The underside of the left wing panel of a 2.05 m flying wing, which plugs onto the body at a fin. We build 150 aircraft a year.

Datum: x from the aircraft's centre plane, y from the nose, in mm. The fitted panel rises 0.7° toward the tip, turned about the chord plane's edge at x 250. All places here are those before that turn.

- Outer face: the supplied wing surface below the chord plane, from the fin's face at x 250 to the tip at x 1025.
- An upper skin meets it at the chord plane. Ribs, at most 102 apart, and a spar are bonded inside.
- A control surface fills the trailing edge from x 512.7 to 869.3. It hinges on the line from (511.5, 620) to (870.5, 688) and swings 20° each way.
- A servo cover, 58 square with corner radius 4, lies flush at (639, 575).
- The panel lifts 100 N in a 5 g pull-up, about 500 Pa over its area.
- Every gram counts.

A long, shallow, curved face that must be smooth outside is formed from ABS sheet in a hollow tool, then routed to its edges and painted. It parts from the upper skin on the chord plane and has no undercut.

The spar carries the bending, so the skin holds only the twist and the air load between ribs. That allows a 0.95 mm wall.

The root edge stands 0.45 mm clear of the fin's face at the chord plane, and 0.63 mm at its lowest point because the panel rises, so that the skin doesn't touch the fin before the rib behind it does. The trailing edge is cut away from x 511.6 to 870.4, which leaves 1.1 mm at each end of the control surface. The cut starts 0.5 mm ahead of the hinge line, so the skin ends before the moving part begins. The servo opening is 58.6 mm square, 0.3 mm clear all round.

The model, in CadQuery:

```python
"""Left lower skin, drawn with its chord plane level on z = 0, before the panel's 0.7 degree rise."""

import math
import cadquery as cq

UP, DOWN = 1, -1
TIP_X, ROOT_X, FIN_T = 1025, 246, 4
PANEL_X = ROOT_X + FIN_T
REFLEX, REFLEX_X = 0.5, (160, 280)  # the section's tail is swept up, from nothing to all between these stations
TAIL_Y = 812
EDGE = 0.6  # half the trailing edge
RIM = 0.09  # half the bond line between upper and lower skin
SKIN = 0.95
WING = (  # x, leading edge, trailing edge, height above and below the chord
    (0, 120, 745, 34, 24), (60, 190, 716, 33, 23), (90, 232, 704, 31, 21), (130, 280, 695, 28, 18), (180, 318, 688, 25, 15.5),
    (245, 353, 684, 23, 14), (300, 359, 682, 22, 13.5), (360, 349, 678, 22, 13.5), (430, 343, 675, 22, 13.5), (510, 367, 683, 21, 13),
    (690, 439, 708, 17.5, 11), (870, 521, 734, 14, 9), (940, 560, 743, 12, 7.8), (985, 604, 748, 9.2, 6.2), (1010, 652, 750, 6.2, 4.5),
    (1019, 684, 751, 4, 3.1), (TIP_X, 722, 751, 1.6, 1.5))
PLY = 3
RIB_X = (350, 450, 510, 598, 700, 785, 872, 950)
HINGE = ((RIB_X[2] + PLY / 2, 620), (RIB_X[6] - PLY / 2, 688))
SERVO_HATCH = 58
SERVO_HATCH_AT = (639, 575)


def slopes(rows):
    """Slopes at the rows of the natural cubic spline through each column."""
    steps = [b[0] - a[0] for a, b in zip(rows, rows[1:])]
    left, right = [0, *(1 / h for h in steps)], [*(1 / h for h in steps), 0]
    columns = []
    for values in list(zip(*rows))[1:]:
        rise = [0, *(3 * (b - a) / h ** 2 for a, b, h in zip(values, values[1:], steps)), 0]
        found = [0.0] * (len(rows) + 1)
        for _ in range(40):
            for k in range(len(rows)):
                found[k] = (rise[k] + rise[k + 1] - left[k] * found[k - 1] - right[k] * found[k + 1]) / (2 * (left[k] + right[k]))
        columns.append(found)
    return list(zip(*columns))


WING_SLOPES = slopes(WING)


def row(s):
    """The wing table's values at s."""
    k = min(max(sum(r[0] < s for r in WING) - 1, 0), len(WING) - 2)
    h = WING[k + 1][0] - WING[k][0]
    t = (s - WING[k][0]) / h
    return [(1 + 2 * t) * (1 - t) ** 2 * a + t * (1 - t) ** 2 * h * p + t * t * (3 - 2 * t) * b + t * t * (t - 1) * h * q
            for a, b, p, q in zip(WING[k][1:], WING[k + 1][1:], *WING_SLOPES[k:k + 2])]


def square(x, y, side):
    """The squared height of the skin, negative outside the plan: a reflexed aerofoil."""
    nose, tail, above, below = row(x)
    u = (y - nose) / (tail - nose)
    v = min(max(u, 0), 1)
    crest = 3.09 * above * (1 - 0.55 * v)
    ramp = min(max((x - REFLEX_X[0]) / (REFLEX_X[1] - REFLEX_X[0]), 0), 1)
    reflex = 1 - side * REFLEX * ramp ** 2 * (3 - 2 * ramp) * v ** 2
    wing = u * ((crest * reflex * (1 - v)) ** 2 + EDGE ** 2) if u < 1 else EDGE ** 2 - 1.5 * (y - tail) ** 2 - 0.3 * (y - tail)
    return wing if side == UP else wing * (2.6 * below / crest) ** 2


def height(x, y, side):
    return math.sqrt(max(square(x, y, side), 0))


def lean(x, y, side):
    """The skin's outward normal, not scaled."""
    d = 0.01
    return cq.Vector(
        (square(x - d, y, side) - square(x + d, y, side)) / (2 * d),
        (square(x, y - d, side) - square(x, y + d, side)) / (2 * d),
        2 * height(x, y, side),
    )


def limit(test, inside, outside):
    """The last value between inside and outside that passes the test."""
    for _ in range(26):
        middle = (inside + outside) / 2
        inside, outside = (middle, outside) if test(middle) else (inside, middle)
    return inside


def steps(a, b, count):
    return [a + (b - a) * k / count for k in range(count + 1)]


def crowded(a, b, count):
    """Steps from a to b that close up toward both ends."""
    first, last = math.cos(0.03), math.cos(0.96 * math.pi)
    return [a + (b - a) * (first - math.cos(t)) / (first - last) for t in steps(0.03, 0.96 * math.pi, count)]


def chord_ends(x, test):
    nose, tail = row(x)[:2]
    return [limit(test, nose + 0.3 * (tail - nose), outside) for outside in (40, 890)]


def stations(first, last, count, weight):
    """Span stations at even steps along the plan's edges."""
    xs = steps(first, last, 500)
    ends = [chord_ends(x, lambda y: square(x, y, UP) > EDGE ** 2) for x in xs]
    run = [0]
    for a, b in zip(ends, ends[1:]):
        run.append(run[-1] + math.hypot(xs[1] - xs[0], weight * (b[0] - a[0]), 2 * weight * (b[1] - a[1])))
    spots = [(min(sum(r <= s for r in run) - 1, 499), s) for s in steps(0, run[-1], count)]
    return [xs[k] + (xs[1] - xs[0]) * (s - run[k]) / (run[k + 1] - run[k]) for k, s in spots]


def aerofoil(x, side, depth, count, flat):
    """Half of the section at x, depth under the skin."""
    least = EDGE ** 2 if depth <= 0 else 0
    ends = chord_ends(x, lambda y: square(x, y, side) > least and lean(x, y, side).Length > 2 * depth)
    points = [cq.Vector(x, y, height(x, y, side)) - lean(x, y, side).normalized() * depth for y in crowded(*ends, count)]
    points = [cq.Vector(points[0].x if flat else p.x, p.y, side * p.z if 0 < k < count or depth <= 0 else 0) for k, p in enumerate(points)]
    a, b = points[0], points[-1]
    corners = [b, a] if depth > 0 else [b, cq.Vector(b.x, b.y + 0.2, -2 * side), cq.Vector(a.x, a.y - 0.2, -2 * side), a]
    return cq.Wire.assembleEdges([
        cq.Edge.makeSpline(points, parameters=list(range(count + 1))),
        *(cq.Edge.makeLine(p, q) for p, q in zip(corners, corners[1:])),
    ])


def panel_form(side, depth=0):
    """Upper or lower half of the left panel, running on past its root."""
    xs = stations(200, TIP_X - 0.2 * depth, 46, 0.8)
    return cq.Workplane(obj=cq.Solid.makeLoft([aerofoil(x, side, depth, 20, x in (xs[0], xs[-1])) for x in xs]))


def skin_openings():
    """What is routed out of the lower left skin."""
    (x0, y0), (x1, y1) = HINGE
    aileron = (
        cq.Workplane("XY")
        .polyline([
            (x0 + 0.1, y0 - 0.5),
            (x1 - 0.1, y1 - 0.5),
            (x1 - 0.1, row(x1)[1] + 8),
            (x0 + 0.1, row(x0)[1] + 8),
        ])
        .close()
        .extrude(-40)
        .edges("|Z")
        .fillet(1.6)
    )
    hatch = (
        cq.Workplane("XY")
        .center(*SERVO_HATCH_AT)
        .rect(SERVO_HATCH + 0.6, SERVO_HATCH + 0.6)
        .extrude(-40)
        .edges("|Z")
        .fillet(4.3)
    )
    return aileron, hatch


panel = cq.Workplane("XY").box(TIP_X + 9 - PANEL_X - 0.45, TAIL_Y, 40 - RIM, centered=False).translate((PANEL_X + 0.45, 0, -40))
aileron, hatch = skin_openings()

result = (
    panel_form(DOWN)
    .intersect(panel)
    .cut(panel_form(DOWN, SKIN))
    .cut(aileron)
    .cut(hatch)
)
```
